A screwed brass outlet fitting on an aluminium brake cylinder needs a static seal against brake fluid at 207 bar, from -40 to +120 °C and in road salt. The seal lies between the cylinder's flat neck face, 19.3 mm across with an M14 thread whose chamfer opens to 14.4 mm, and the fitting's flat shoulder, a 17 mm hexagon with a 14 mm shank; tightening to 25 N m presses them together with about 8.9 kN. Fitted, it sets the shoulder 1.5 mm from the neck, and the yearly quantity is 50,000.

Under this pressure a plastic ring would creep, so the seal is soft copper, stamped from strip and tumbled so that no burr holds the faces apart.

The 14.2 mm hole centres on the shank with 0.1 mm all round. The outside matches the neck at 19.3 mm. That gives a web of 2.55 mm, wider than the 1.5 mm thickness, which stamps cleanly and stays flat.

The hexagon's shoulder covers about 87 mm² of it. The clamping stress is 8,900 / 87 = 102 MPa: enough for soft copper to flow into the turning marks, and too little to dent a heat-treated aluminium neck.

Copper on bare aluminium can corrode the aluminium in salt. The outer rim and the parts of the face beyond the hexagon's flats are exposed, and this remains the trade-off.

CAD program (OpenSCAD, mm):

```openscad
// Sealing washer.

$fn = 96;

seal_d = 19.3;
seal_hole = 14.2;
seal_t = 1.5;

eps = 0.01;

difference() {
    cylinder(d = seal_d, h = seal_t);
    translate([0, 0, -eps])
        cylinder(d = seal_hole, h = seal_t + 2 * eps);
}
```
